- Guides the slide of a device that presses down the first row of pavers; the slide is set by hand to suit the layer. 150 a year.
- Datum: centre line of the 40 mm square hanger from which it is suspended.
- The slide is a 30 mm square tube. It runs lengthwise through the part and sticks out behind.
- A 12 mm pin with a grip of 40 mm locks it from above, 75 mm in front of the datum.
- Load: 1.9 kN upward on the slide, up to 384 mm behind the datum.
- Gripping arms on both sides leave a space 160 mm wide.
- Sand and cement dust get everywhere.

Square tube of 40 × 40 × 4 in S355 is a ready-made guide. Its bore is 32 mm, so a 30 mm slide has 2 mm of total play and still moves when there is sand in it. That holds only without the weld seam inside: in stock welded tube it can stand a millimetre or more high and take half the play, so the tube is ordered with its inner seam removed. A note beside its size in the program says so. The outside suits both the hanger and the pin's 40 mm grip.

The length is 150 mm: 125 in front of the hanger's centre and 25 behind. The lifted slide bears at both ends of the tube, so length keeps those forces down. With 1.9 kN acting 359 mm behind the rear end, the front end sees about 4.5 kN.

One 12.2 mm hole goes down through both walls, 50 mm from the front end and clear of the hanger's weld.

CAD program (OpenSCAD, mm):

```openscad
/*
Push socket.

X runs rearward along the tube's centre line from its front end, Z up; the hanger's centre line is at x = 125.
The Y values below are places on the whole clamp, where the hanger's centre line is at 310.
*/

$fn = 96;

GRIP_TUBE = [40, 40, 4];  // order it with the inner weld seam removed: the slide needs all of its 2 mm of play
SPAN_PIN_D = 12;
PUSH_SOCKET_YS = [185, 335];
PUSH_PIN_Y = 235;
eps = 0.1;


module rectangle_rounded(w, h, r) {
    offset(r = r)
        square([w - 2 * r, h - 2 * r], center = true);
}


module section(stock) {
    w = stock[0];
    h = stock[1];
    wall = stock[2];
    difference() {
        rectangle_rounded(w, h, 1.5 * wall);
        rectangle_rounded(w - 2 * wall, h - 2 * wall, 0.5 * wall);
    }
}


// A length of stock along X.
module sawn(stock, long) {
    rotate([90, 0, 90])
        linear_extrude(long)
            section(stock);
}


difference() {
    sawn(GRIP_TUBE, PUSH_SOCKET_YS[1] - PUSH_SOCKET_YS[0]);
    translate([PUSH_PIN_Y - PUSH_SOCKET_YS[0], 0, 0])
        cylinder(d = SPAN_PIN_D + 0.2, h = GRIP_TUBE[1] + 2 * eps, center = true);
}
```
